When a module is lowered onto our tug's deck, its electrical connector must meet its other half in line. Two of these parts on the deck have to guide it there.

The deck's top is the datum. The deck is 4 thick, can be drilled and is open from below. The seated module's tray lies from 4 to 8 above the deck and has a 16.8 mm hole for each part. Two people lower the module by hand and may be 6 mm off sideways. The connector halves first touch when the tray is still 12 above its seat. By then the module must be in line, with some height in hand.

Above the tray there is free room to 60. Expect scrapes and sideways knocks from a module of some 23 kg. 1,200 pieces a year.

The hole allows a pin of 16 mm with 0.8 mm of play. To catch a module that is 6 off, the tip must be small: at 4 mm across, (16.8 - 4) / 2 gives 6.4.

The cone between them is 14 long, about 23 degrees to the axis, steep enough for the tray to slide down. The pin is 38 long, so its full diameter starts 24 above the deck. The tray's underside reaches that when it is 20 above its seat. The connector halves meet at 12, which leaves 8 mm in hand.

It is a plain round piece, so it is turned from free-cutting steel bar and zinc plated. An M5 thread, 15 deep in its foot, takes a countersunk screw through the deck, and the flat foot keeps the pin upright.

The part in CadQuery (millimetres):

```python
"""Locating pin. Stands on the deck. Its cone catches a module that is 6 off, and has it in line 8 before the connector's halves meet"""

import cadquery as cq

LOCATOR_D = 16
LOCATOR_L = 38
LOCATOR_CONE = 14
LOCATOR_TIP = 4
FOOT_TAPPED, FOOT_DRILLED = 15, 18  # depths of the M5 thread and of its drilled hole

FOOT_HOLE = [(0, FOOT_DRILLED + 0.8), (2.1, FOOT_DRILLED), (2.1, FOOT_TAPPED), (2.5, FOOT_TAPPED), (2.5, 0)]

r = LOCATOR_D / 2
pin = (
    cq.Workplane("XZ")
    .polyline([(r, 0), (r, LOCATOR_L - LOCATOR_CONE), (LOCATOR_TIP / 2, LOCATOR_L), (0, LOCATOR_L), *FOOT_HOLE])
    .close()
    .revolve(360, (0, 0), (0, 1))
)

result = pin
```
